Behind a robot's elbow joint, motor plugs and cable loops lie open. A cover must close them in and swing with the elbow.

Datum: elbow axis z, mid-width; x toward the forearm, y up, +z the drive side.

- Housing: open at the back, in the plane x = −44. Its edge there is a rounded outline about 87 mm wide and 118 mm high, from y = −53 to 65. The cover should carry that surface on smoothly.
- M3 threads in the housing at (y, z) = (28, 34), (−25, 33) and (2, −37).
- Cables loop back as far as x = −60, near y = 17, z = 16.
- The upper arm leaves a free radius of 95 mm round the elbow axis, between cheeks at z = ±45. With the elbow bent to a right angle, the way behind the housing is open.
- It comes off for every check of the plugs, and is wiped with disinfectant.
- No load beyond a hand's push.
- Ten a year.

The surface curves both ways and only ten are needed a year, so the cover is powder printed in PA12 and painted; a mould would never earn its keep.

It is a dome that starts on the housing's own outline and closes at x = −75. It stays within about 80 mm of the elbow axis, well inside the swing, and passes the cheeks with 1.7 mm on each side. The wall is 2.5 mm, so the room inside ends about 8 mm behind the cable loops.

Three posts, 9 mm thick, run from the skin to the housing's face. The screw heads sink into them through 6.2 mm wells and clamp only 3 mm of plastic against metal. The dome itself is not squeezed, and short screws do. The wells run out through the skin toward the back. With the elbow straight, the upper arm stands only 20 mm behind the dome, so the elbow is first bent to a right angle; a straight key then reaches all three and the cover pulls off backward.

CAD program (CadQuery, mm):

```python
"""Elbow cover."""

import math
import cadquery as cq

CLEAR = {2.5: 2.9, 3: 3.4, 4: 4.5, 5: 5.5, 6: 6.6, 8: 9}
COUNTERBORE = {3: 6.2, 4: 8, 5: 9.5}
BOSS_R = 4.5
ELBOW_ROWS = [(-75, -50, 50, -62, 74, (2.5, 4), 8), (15, -50, 50, -63, 75, (2.3, 4.5), 16), (46, -49, 49, -61, 75, (2.1, 4), 23),
              (66, -49, 49, -55, 74, (2, 3.3), 25), (88, -49, 49, -36, 74, (2, 2.6), 25)]
ELBOW_DOME = 62
ELBOW_HALF = 44
ELBOW_BACK_X = -44
ELBOW_COVER_SCREWS = [(-34, 28), (-33, -25), (37, 2)]
ALONG_X = cq.Plane(origin=(0, 0, 0), xDir=(0, 0, -1), normal=(1, 0, 0))  # looking back along a link


def pegs(points, d, x0, x1):
    """Cylinders along X between two positions, to drill with."""
    return cq.Workplane(ALONG_X).workplane(offset=min(x0, x1)).pushPoints(points).circle(d / 2).extrude(abs(x1 - x0))


def section(x, y0, y1, z0, z1, n, mid):
    """The outline across X at x, looking down on the link: y0 to y1 wide (along -Z) at height mid, z0 to z1 high (along Y);
    n is 2 for an ellipse and 6 for nearly square."""
    y, half, edges = (y0 + y1) / 2, (y1 - y0) / 2, []
    for high, power in zip((z1 - mid, z0 - mid), n):
        turns = [k * math.pi / 400 for k in range(401)]
        rise = [abs(math.sin(t)) ** (2 / power) if 0 < k < 400 else 0 for k, t in enumerate(turns)]
        fine = [cq.Vector(x, mid + high * r, -(y + half * math.copysign(abs(math.cos(t)) ** (2 / power), math.cos(t))))
                for t, r in zip(turns, rise)]
        run = [0]
        for a, b in zip(fine, fine[1:]):
            run.append(run[-1] + (b - a).Length)
        points = [fine[0]]
        for k in range(1, 12):
            s = run[-1] * k / 12
            i = sum(r <= s for r in run) - 1
            points.append(fine[i] + (fine[i + 1] - fine[i]) * ((s - run[i]) / (run[i + 1] - run[i])))
        points.append(fine[-1])
        ways = [cq.Vector(0, way * high, 0).normalized() * (run[-1] / 12) for way in (1, -1)]
        edges.append(cq.Edge.makeSpline(points, tangents=ways, parameters=list(range(13)), scale=False))
    return cq.Wire.assembleEdges(edges)


def even(rows):
    """Rows at even steps, on curves that pass through the given ones and never overshoot them."""
    flat = [(*r[:5], *r[5], r[6]) for r in rows]
    steps = [math.hypot(b[0] - a[0], max(abs(v - u) for u, v in zip(a[1:5], b[1:5]))) for a, b in zip(flat, flat[1:])]
    rates = [[(v - u) / h for u, v in zip(a, b)] for a, b, h in zip(flat, flat[1:], steps)]
    slopes = [rates[0], *([2 * p * q / (p + q) if p * q > 0 else 0 for p, q in zip(a, b)] for a, b in zip(rates, rates[1:])), rates[-1]]
    out, count = [], 20
    for i in range(count):
        s, k = i * sum(steps) / (count - 1), 0
        while k < len(steps) - 1 and s > steps[k]:
            s, k = s - steps[k], k + 1
        t, h = s / steps[k], steps[k]
        r = [(1 + 2 * t) * (1 - t) ** 2 * a + t * (1 - t) ** 2 * h * p + t * t * (3 - 2 * t) * b + t * t * (t - 1) * h * q
             for a, b, p, q in zip(flat[k], flat[k + 1], slopes[k], slopes[k + 1])]
        out.append((*r[:5], (r[5], r[6]), r[7]))
    return out


def body(rows, wall=0, dome=0):
    """A smooth solid along X through rows; with wall, the room inside it; dome closes its first end over that depth."""
    rows = [(x, y0 + wall, y1 - wall, z0 + wall, z1 - wall, n, mid) for x, y0, y1, z0, z1, n, mid in rows]
    if dome:
        x, y0, y1, z0, z1, n, mid = rows[0]
        rows[:1] = [(x + wall + (dome - wall) * (1 - math.sqrt(1 - f * f)), y0 * f, y1 * f, mid + (z0 - mid) * f, mid + (z1 - mid) * f, n, mid)
                    for f in (0.12, 0.2, 0.3, 0.4, 0.5, 0.6, 0.7, 0.8, 0.87, 0.93, 0.97, 0.99, 1)]
    return cq.Workplane(obj=cq.Solid.makeLoft([section(*r) for r in even(rows)]))


def elbow_skin(wall=0):
    return body(ELBOW_ROWS, wall, ELBOW_DOME)


def elbow_slice(x0, x1):
    block = cq.Workplane("XY").box(x1 - x0, 200, 2 * ELBOW_HALF).translate(((x0 + x1) / 2, 0, 0))
    return elbow_skin().intersect(block)


room = elbow_skin(2.5).cut(pegs(ELBOW_COVER_SCREWS, 2 * BOSS_R, -80, ELBOW_BACK_X + 1))

cover = (
    elbow_slice(-80, ELBOW_BACK_X)
    .cut(room)
    .cut(pegs(ELBOW_COVER_SCREWS, CLEAR[3], ELBOW_BACK_X, ELBOW_BACK_X - 3))
    .cut(pegs(ELBOW_COVER_SCREWS, COUNTERBORE[3], ELBOW_BACK_X - 3, -80))
)

result = cover
```
